A solenoid's steel can must be earthed through its plug. Your part links the plug's earth contact to a steel washer that is bonded to the can.

Measure from the centre of the connector's top face. The plug expects a flat blade, 6.3 x 0.8 mm, centred 9 mm toward the valve and standing 12 mm up. The washer lies upright between 13.9 and 17.9 mm toward the valve. It has a notch in its rim, 6.3 wide, whose floor is 13.1 mm below the face. The washer's edge can be pressed over whatever lies in that notch. Nothing may stick out of the washer on the valve's side.

A plastic carrier with a slot is later lowered over the blade, and plastic is injected round the lower part. The joint must stay sound through heat and vibration. 100,000 are needed yearly.

One strip of brass C260, 0.8 mm thick, does the whole job without a joint of its own. It is cut and bent in a progressive die, then tinned for a lasting contact.

The blade is 6.3 mm wide and runs straight from 12 mm above the face to 13.1 below. There it turns through 90 degrees toward the valve. The foot is 9 mm long, measured from the blade's back, and ends 0.3 mm short of the washer's far face, so 3.7 of the washer's 4 mm grip it and nothing protrudes. Foot and notch are both 6.3 wide, which lets the washer's edge be staked over both sides.

The bend has an inside radius of 0.65 mm, which the strip takes without cracking. The blade's top corners are rounded to 0.8 mm, so it enters the carrier's slot and the plug easily. A 1.8 mm hole lies 8 mm above the face.

The part in FreeCAD (millimetres):

```python
"""Earth terminal. y runs up from the connector's top face, and z toward the valve from the blade's back, 8.6 mm from that face's centre; the foot lies in the notch of the steel washer."""

import FreeCAD as App
import Part
from FreeCAD import Vector
import math

FOOT_Y = 28.4
BASE_TOP = 41.5
BLADE_T = 0.8
BLADE_HOLE = 1.8
BLADE_BEND = 0.65
BLADE_R = 0.8
EARTH_W, EARTH_H, EARTH_HOLE_Z = 6.3, 12, 8
FOOT_L, FOOT_Z = 9, FOOT_Y - BASE_TOP

x = -EARTH_W / 2
outer_r = BLADE_BEND + BLADE_T
bend_y, bend_z = FOOT_Z + outer_r, outer_r  # common centre of both bend radii


def bend(radius):
    """Quarter arc from the foot side to the blade side of the bend."""
    d = radius * math.sqrt(0.5)
    return Part.Arc(
        Vector(x, bend_y - radius, bend_z),
        Vector(x, bend_y - d, bend_z - d),
        Vector(x, bend_y, bend_z - radius),
    ).toShape()


blade_side = Part.makePolygon([
    Vector(x, bend_y, 0),
    Vector(x, EARTH_H, 0),
    Vector(x, EARTH_H, BLADE_T),
    Vector(x, bend_y, BLADE_T),
])
foot_side = Part.makePolygon([
    Vector(x, FOOT_Z + BLADE_T, bend_z),
    Vector(x, FOOT_Z + BLADE_T, FOOT_L),
    Vector(x, FOOT_Z, FOOT_L),
    Vector(x, FOOT_Z, bend_z),
])
section = Part.Wire([bend(outer_r)] + blade_side.Edges + [bend(BLADE_BEND)] + foot_side.Edges)
blade = Part.Face(section).extrude(Vector(EARTH_W, 0, 0))

corners = [e for e in blade.Edges
           if abs(e.CenterOfMass.y - EARTH_H) < 1e-4 and abs(e.Length - BLADE_T) < 1e-4]
blade = blade.makeFillet(BLADE_R, corners)
blade = blade.cut(Part.makeCylinder(BLADE_HOLE / 2, BLADE_T + 2, Vector(0, EARTH_HOLE_Z, -1)))

result = blade
Part.show(result)
```
